Design the visible left foot of a barefoot female show figure. It must look and feel like skin from 1 m away. The datum is the axis of the leg tube at the top of the stand; forward is toward the toes.

The tube is 32 mm in diameter and runs right through. The foot rests on a sole plate 12 mm high and 70 mm wide, which ends 65 mm forward. A hard core is already there: its underside slopes from about height 25 at the front to 35 at the back, and it has a 38 mm collar round the tube from 80 to 152 mm. The leg's skin begins at 152 mm and is 60 × 66 mm there.

Behind the tube, a lock screw at height 24 and a 19 mm cable bush at height 45 must stay free.

The tube takes all the weight. The hall is dry and the foot gets wiped clean. Yearly need: 60.

The heel is raised, and this settles the shape. At height 45 the foot ends in front of the tube's rear face, so screw and bush stay open. Higher up the heel swells to 46 mm behind the axis, as a foot on tiptoe does.

Silicone is cast round the core and cures cold. It lies about 7 mm thick over the core's sides. Between the core and the foot's flat underside it grows from about 13 mm at the front to 20 mm at the back, so the foot feels soft while the core holds its form. The tube hole is 32.3 mm, which leaves 0.3 mm for sliding on.

Five separate toes reach up to 113 mm forward, well past the sole plate's edge. They are solid silicone and carry nothing. Each has a nail that stands 0.5 mm proud.

The model, in CadQuery:

```python
"""Left foot."""

import math
import cadquery as cq

SOLE_T = 12
LEG_D = 32
ANKLE_Z = 152
FOOT = ((12, 0, 35, -88, -40, 2.6), (22, 0, 41, -95, -26, 2.6), (35, 0, 40, -85, -12, 2.5), (55, 0, 35, -65, 10, 2.3), (75, 0, 31, -49, 35, 2.2),
        (92, 0, 30, -39, 46, 2.1), (112, 0, 31, -33, 44, 2), (132, 0, 30, -31, 36, 2), (152, 0, 29, -31, 32, 2))
TOES = ((-25, -113, 10), (-8, -113, 7.5), (6, -110, 7), (19, -105, 6.5), (31, -97, 6.5))  # x, tip, radius
NAIL = 0.5  # how far a nail stands out of a finger or toe
FOOT_SKIN = 7
HEEL_Z = 80
TUBE_PLAY = 0.3


def slopes(rows):
    rates = [[(v - u) / (b[0] - a[0]) for u, v in zip(a, b)] for a, b in zip(rows, rows[1:])]
    return [rates[0], *([2 * p * q / (p + q) if p * q > 0 else 0 for p, q in zip(a, b)] for a, b in zip(rates, rates[1:])), rates[-1]]


def row_at(rows, level):
    """The sizes at a level, on curves through the rows that never overshoot them, and run straight on past the ends."""
    inside = min(max(level, rows[0][0]), rows[-1][0])
    k = min(sum(r[0] <= inside for r in rows), len(rows) - 1) - 1
    h = rows[k + 1][0] - rows[k][0]
    t = (inside - rows[k][0]) / h
    rates = slopes(rows)
    return [(1 + 2 * t) * (1 - t) ** 2 * a + t * (1 - t) ** 2 * h * p + t * t * (3 - 2 * t) * b + t * t * (t - 1) * h * q + (level - inside) * (q if t else p)
            for a, b, p, q in zip(rows[k], rows[k + 1], rates[k], rates[k + 1])][1:]


def sin(angle):
    return math.sin(math.radians(angle))


def cos(angle):
    return math.cos(math.radians(angle))


def spaced(first, last, steps):
    return [first + (last - first) * k / steps for k in range(steps + 1)]


def all_round(count):
    """Turns once round."""
    return [180 * u for u in spaced(-1, 1, count)[:-1]]


def oval(turn, x, half, front, back, fullness):
    reach = (abs(sin(turn)) ** fullness + abs(cos(turn)) ** fullness) ** (-1 / fullness)
    across, along = reach * sin(turn), reach * cos(turn)
    return x + half * across, (front + back) / 2 - (back - front) / 2 * along


def upright(rows):
    return lambda z, turn: (*oval(turn, *row_at(rows, z)), z)


def normal(skin, level, turn):
    u = [a - b for a, b in zip(skin(level, turn + 0.5), skin(level, turn - 0.5))]
    v = [a - b for a, b in zip(skin(level + 0.8, turn), skin(level - 0.8, turn))]
    n = [u[1] * v[2] - u[2] * v[1], u[2] * v[0] - u[0] * v[2], u[0] * v[1] - u[1] * v[0]]
    return tuple(c / math.hypot(*n) for c in n)


def lifted(skin, by):
    return lambda level, turn: tuple(p + by * n for p, n in zip(skin(level, turn), normal(skin, level, turn)))


def flat_ends(rings):
    """The first and last ring of points pressed flat, so that a loft can be capped there."""
    for k in (0, -1):
        points = rings[k]
        centre = sum(points, cq.Vector()) / len(points)
        up = sum(((a - centre).cross(b - centre) for a, b in zip(points, points[1:] + points[:1])), cq.Vector()).normalized()
        rings[k] = [p - up * (p - centre).dot(up) for p in points]
    return rings


def closed_curve(points):
    edge = cq.Edge.makeSpline(points, periodic=True, parameters=list(range(len(points) + 1)))
    return cq.Wire.assembleEdges([edge])


def body(skin, levels):
    """The solid inside a skin, smooth all round."""
    rings = flat_ends([[cq.Vector(*skin(level, turn)) for turn in all_round(24)] for level in levels])
    return cq.Workplane(obj=cq.Solid.makeLoft([closed_curve(ring) for ring in rings]))


foot_skin = upright(FOOT)


def boss(d, low, high):
    """A cylinder along z."""
    return cq.Workplane("XY").workplane(offset=low).circle(d / 2).extrude(high - low)


def digit(line, radius, tip, length):
    """A finger or toe about line(distance from its root), tapering from one radius to the other and closed round."""
    rings = [(d, radius + (tip - radius) * d / (length - tip)) for d in spaced(0, length - tip, 8)]
    rings += [(length - tip + tip * sin(a), tip * cos(a)) for a in (30, 55, 78)]
    wires = []
    for d, r in rings:
        way = line(d + 1) - line(d)
        plane = cq.Plane(origin=line(d), xDir=way.cross(cq.Vector(1, 0, 0)), normal=way)
        wires.append(cq.Workplane(plane).circle(r).val())
    return cq.Workplane(obj=cq.Solid.makeLoft(wires))


def nailed(line, radius, tip, length, back):
    """A digit with its nail on the side that faces this way."""
    centre, way = line(length - 1.25 * tip), (line(length) - line(length - 2 * tip)).normalized()
    plane = cq.Plane(origin=centre, xDir=way, normal=way.cross(cq.Vector(*back)).cross(way))
    outline = cq.Sketch().rect(1.45 * tip, 1.25 * tip).vertices().fillet(0.5 * tip)
    return (
        cq.Workplane(plane)
        .placeSketch(outline)
        .extrude(2 * tip)
        .intersect(digit(line, radius + NAIL, tip + NAIL, length + NAIL))
        .union(digit(line, radius, tip, length))
    )


def foot_form():
    foot = body(foot_skin, (12, 15, 19, *spaced(24, ANKLE_Z, 14)))
    for x, tip, radius in TOES:
        root, end = cq.Vector(0.8 * x, -62, 27), cq.Vector(x, tip, SOLE_T + radius)
        foot = foot.union(nailed(lambda d: root + (end - root).normalized() * d, radius * 0.8, radius * 0.9, (end - root).Length, (0, 0, 1)))
    return foot


def foot_insert():
    core = body(lifted(foot_skin, -FOOT_SKIN), spaced(30, ANKLE_Z - 8, 10))
    return core.union(boss(LEG_D + 6, HEEL_Z, ANKLE_Z))


def make_left_foot():
    return foot_form().cut(foot_insert()).cut(boss(LEG_D + TUBE_PLAY, 0, ANKLE_Z))


result = make_left_foot()
```
